Six cross members carry the 7.9 m bed of a machining centre, 150 a year, and each takes up to 13 kN when the gantry stands over it. Measured from the chip belt's middle, positive to the rear, and up from the floor, two bed beams rest on it at height 210, from -235 to -135 and from 135 to 315, with a belt skid 50 wide between them; M20 levelling feet stand at -165 and 650 and need the lowest 46 mm with their nuts, and plates 8 thick will close its ends, the front one flush with the front beam. Its top also takes M6 screws for a cable tray, a connector box and an earth lead, at (±60, 550), (95, 550), (-91, 416), (-13, 533) and (110, 505), the first number being the distance along the bed from the foot's own middle.

The foot is a short beam on two supports 815 apart, and the bed's accuracy rests on it, so I want depth and a closed section. S355 box section, 360 by 160 with a 10 wall, fills the height from 50 to 210. With 13 kN at mid span the stress is 13,000 × 815 / 4 / 564,000 = 5 MPa, and as a beam it bends by under 0.02 mm.

The bottom wall alone would give more than that. Each levelling screw pushes 6.5 kN into the middle of a 10 mm wall, 340 wide between the sides and 62 from the end plate. With the end plate as a clamped edge and a plate stiffness of 19.2 million N mm, it would bend by 6,500 × 62² / (4π × 19,200,000) = 0.1 mm, five times the beam's own figure and too soft for the bed's accuracy. So the foot has two ribs of 10 mm plate, 338 by 130 with the lower corners clipped by 10 to clear the box's inside radius, welded across the inside to the bottom and both sides at -115 and 600, 50 inboard of each screw. With the rib as a second clamped edge, 112 from the first, the wall bends by 0.00725 × 6,500 × 112² / 19,200,000 = 0.03 mm. The ribs are welded from the open ends, before the pads for the screws go in.

Box section needs only a saw cut, 939 long, and its two ribs, and welds straight to the beams. It starts at -227, so that its 8 mm end plate comes flush with the front beam. The bottom wall has two plain 22 holes for the levelling screws; 10 mm is too thin to carry an M20 thread, which belongs in a thicker pad inside.

The six M6 holes go through the top wall and are drilled and tapped after welding. All feet get the same pattern, so any foot fits any place.

The part in build123d (millimetres):

```python
"""Box foot."""

import math
from typing import NamedTuple
from build123d import *

LEFT = (-1, 0, 0)
UP = (0, 0, 1)
HERE = [Location()]
CUT = Mode.SUBTRACT
PITCH = {3: 0.5, 4: 0.7, 5: 0.8, 6: 1, 8: 1.25, 10: 1.5, 12: 1.75, 20: 2.5}  # ISO metric coarse
CLEARANCE = {3: 3.2, 4: 4.5, 5: 5.5, 6: 6.6, 8: 9, 10: 11, 12: 13.5, 20: 22}
WASHERED = "socket screw with captive conical spring washer"


def on(point, way, across=None):
    """The place whose z runs along way."""
    return Plane(origin=point, z_dir=way, x_dir=across).location


def spread(pitch, count, middle=0):
    return [middle + pitch * (k - (count - 1) / 2) for k in range(count)]


def around(middle, size):
    return middle - size / 2, middle + size / 2


def mid(span):
    return (span[0] + span[1]) / 2


def extent(span):
    return abs(span[1] - span[0])


def grid(xs, ys, zs):
    xs, ys, zs = (v if isinstance(v, (list, tuple)) else [v] for v in (xs, ys, zs))
    return [(x, y, z) for x in xs for y in ys for z in zs]


def within(frames, places):
    return [frame * place for frame in frames for place in places]


class Screws(NamedTuple):
    """A set of screws: spots are where the heads bear, way points out of the work, grip is what they pass through."""
    d: int
    length: float
    grip: float
    way: tuple
    spots: list
    kind: str = "ISO4762"

    def places(self, frames=HERE):
        return within(frames, [on(spot, self.way) for spot in self.spots])

    def at(self, *frames):
        """The same set on units that stand at frames."""
        places = self.places(frames)
        return self._replace(way=tuple(Plane(places[0]).z_dir), spots=[tuple(place.position) for place in places])


BED_END = 3950
BELT_GAP = 135
FRONT_BEAM = (-235, -BELT_GAP)
BEAM_Z = (210, 570)
FOOT_PITCH, FOOT_WIDE, FOOT_Z, FOOT_WALL, FOOT_CAP = 1570, 360, (50, BEAM_Z[0]), 10, 8
FOOT_Y = (FRONT_BEAM[0] + FOOT_CAP, 712)
FEET = [Pos(x, 0, 0) for x in (FOOT_WIDE / 2 - BED_END, *spread(FOOT_PITCH, 4), BED_END - FOOT_WIDE / 2)]
LEVEL_Y = (-165, 650)
FOOT_RIB, FOOT_RIB_CLIP = (338, 130, 10), 10  # the lower corners clear the box's inside radius
FOOT_RIB_Y = (LEVEL_Y[0] + 50, LEVEL_Y[1] - 50)  # inboard of each levelling screw, to stiffen the bottom wall
TRAY_SHEET = 3
TRAYS = [Pos(k * FOOT_PITCH, 0, 0) for k in range(3)]
TRAY_INSET = 60
TRAY_SCREWS = Screws(6, 12, TRAY_SHEET, UP, grid(around(0, FOOT_PITCH - 2 * TRAY_INSET), 550, FOOT_Z[1] + TRAY_SHEET), "ISO7380")
INLET = ((-160, -22), (425, 555), (FOOT_Z[1], 282))
INLET_SCREWS = Screws(6, 12, 4, UP, [(mid(INLET[0]), INLET[1][0] - 9, FOOT_Z[1] + 4), (INLET[0][1] + 9, INLET[1][1] - 22, FOOT_Z[1] + 4)], "ISO7380")
EARTH_SCREWS = Screws(6, 12, 1, UP, [(0, 0, 1)], WASHERED)
BED_EARTH = on((110, 505, FOOT_Z[1]), UP, LEFT)


def rod(d, starts, way, length, mode=Mode.ADD):
    with Locations([on(start, way) for start in starts]):
        Cylinder(d / 2, length, align=(Align.CENTER, Align.CENTER, Align.MIN), mode=mode)


def outline(*corners):
    """A closed outline; a corner's third number is its radius."""
    with BuildSketch() as sketch:
        Polygon(*[corner[:2] for corner in corners], align=None)
        for u, v, radius in (corner for corner in corners if len(corner) == 3):
            fillet(sketch.vertices().sort_by_distance((u, v, 0))[0], radius)
    return sketch.sketch


def oblong(us, vs, radius=0, wall=0):
    """A rectangle with round corners; with a wall, the section of a tube."""
    with BuildSketch() as sketch:
        with Locations((mid(us), mid(vs))):
            RectangleRounded(extent(us), extent(vs), radius) if radius else Rectangle(extent(us), extent(vs))
            if wall:
                RectangleRounded(extent(us) - 2 * wall, extent(vs) - 2 * wall, radius - wall, mode=CUT)
    return sketch.sketch


def prism(sketch, axis, span, mode=Mode.ADD):
    """Extrudes a sketch drawn in (y, z), (x, z) or (x, y) over a span of the third axis."""
    plane = {"X": Plane.YZ.offset(min(span)), "Y": Plane.XZ.offset(-max(span)), "Z": Plane.XY.offset(min(span))}[axis]
    extrude(plane * sketch, amount=extent(span), dir=plane.z_dir, mode=mode)


def turned(*corners, mode=Mode.ADD):
    """Revolves an outline of (radius, z) about z."""
    revolve(Plane.XZ * outline(*corners), Axis.Z, mode=mode)


def thread_depth(screws):
    return math.ceil(screws.length - screws.grip + 1.5 * PITCH[screws.d])


def tap(screws, through=0):
    """Tapped holes for a set of screws: through a wall of that thickness, or blind with the tap drill's point."""
    r, core, top = screws.d / 2, round(screws.d - PITCH[screws.d] + 0.01, 1) / 2, -screws.grip
    end = top - (through or thread_depth(screws))
    floor = end - math.ceil(2 * PITCH[screws.d])
    with BuildPart() as hole:
        turned((0, top), (r, top), (r, end), *([(0, end)] if through else [(core, end), (core, floor), (0, floor - 0.6 * core)]))
    with Locations(screws.places()):
        add(hole.part, mode=CUT)


with BuildPart() as foot:
    prism(oblong(around(0, FOOT_WIDE), FOOT_Z, 16, FOOT_WALL), "Y", FOOT_Y)
    half, low, clip = FOOT_RIB[0] / 2, FOOT_Z[0] + FOOT_WALL, FOOT_RIB_CLIP
    for y in FOOT_RIB_Y:
        prism(outline((-half, low + clip), (clip - half, low), (half - clip, low), (half, low + clip), (half, low + FOOT_RIB[1]), (-half, low + FOOT_RIB[1])), "Y", around(y, FOOT_RIB[2]))
    rod(CLEARANCE[20], grid(0, LEVEL_Y, FOOT_Z[0]), UP, FOOT_WALL, CUT)
    trays = [Pos(x, 0, 0) for x in around(0, FOOT_PITCH)] + [FEET[-1].inverse() * TRAYS[-1]]
    tap(TRAY_SCREWS.at(*trays), FOOT_WALL)
    tap(INLET_SCREWS, FOOT_WALL)
    tap(EARTH_SCREWS.at(BED_EARTH), FOOT_WALL)

result = foot.part
```
